Pivot for a small locking latch on a meter box's cover, outdoors, 100,000 a year. From the front, the stack is the latch, 1.5 thick with a 5.3 hole; a wave washer squeezed to 0.7, bore 5.3; and the painted steel cover, 1.5 thick with a 3.6 hole.

The latch must keep turning for the life of the box, with the washer's drag and no more, so fixing the pivot mustn't squeeze it. The pivot is also part of the earth path from latch to cover. Behind the cover there's a 7 mm clearance hole in the next sheet, on the same axis. Nobody should be able to take it out from the front.

Upsetting a plain rivet would clamp the latch, so this one has a shoulder. It is 5.1 across and 2.2 long, the latch plus the washer's 0.7, and it seats on the cover. The set load goes through the shoulder, and the latch stays free with 0.2 play in its hole.

The tail is 3.5, for the 3.6 hole, and is upset behind the cover to 5.3 across and 0.9 high. That sits inside the 7 mm clearance and can't be reached from the front. The head is 8 across and 1.5 thick, with a shallow recess in its middle.

Cold heading makes the steps without waste. 304 stainless needs no coating, so the rivet adds no paint to the earth path, and it is soft enough at the tail to be set cold.

The cover's own paint is still in that path. A smooth shoulder would seat on it, and nothing would be sure to cut through. So that face has a ring of eight radial teeth 0.2 high, headed in with the shoulder. Paint is usually under 0.1 thick, so the set load drives the teeth through it and at least 0.1 into the steel, and the shoulder still seats at 2.2.

CAD program (FreeCAD, mm):

```python
"""Latch rivet."""

import FreeCAD as App
import Part
from FreeCAD import Vector

T = 1.5
LATCH_T = 1.5
RIVET_HEAD, RIVET_SHOULDER, RIVET_TAIL, RIVET_SET = (8, 1.5), 5.1, 3.5, (5.3, 0.9)  # shoulder and tail
WAVE_GAP = 0.7  # under the latch, for the wave washer that gives it drag
TEETH, TOOTH_H = 8, 0.2  # under the shoulder; they cut through the cover's paint, which earths the cover through the latch


def rivet_profile(tail):
    """Half section from the head down; z = 0 is the cover's face."""
    head, under = RIVET_HEAD[0] / 2, WAVE_GAP + LATCH_T
    top = under + RIVET_HEAD[1]
    return [(0, top - 1), (1.2, top - 1), (1.8, top), (head - 0.6, top), (head, top - 0.6), (head, under),
            (RIVET_SHOULDER / 2, under), (RIVET_SHOULDER / 2, 0), (RIVET_TAIL / 2, 0), *tail]


r, h = RIVET_SET[0] / 2, RIVET_SET[1]
profile = rivet_profile([(RIVET_TAIL / 2, -T), (r, -T), (r, -T - h), (0, -T - h)])
points = [Vector(x, 0, z) for x, z in profile]
section = Part.Face(Part.makePolygon(points + points[:1]))
rivet = section.revolve(Vector(0, 0, 0), Vector(0, 0, 1), 360)

# Each tooth is a 90 degree ridge, rooted in the shoulder and tail, that ends just inside the shoulder's edge
inner, outer = RIVET_TAIL / 2 - TOOTH_H, RIVET_SHOULDER / 2 - 0.05
corners = [Vector(inner, y, z) for y, z in ((0, -TOOTH_H), (2 * TOOTH_H, TOOTH_H), (-2 * TOOTH_H, TOOTH_H))]
ridge = Part.Face(Part.makePolygon(corners + corners[:1])).extrude(Vector(outer - inner, 0, 0))
for i in range(TEETH):
    tooth = ridge.copy()
    tooth.rotate(Vector(0, 0, 0), Vector(0, 0, 1), 360 / TEETH * (i + 0.5))
    rivet = rivet.fuse(tooth)

result = rivet
Part.show(result)
```
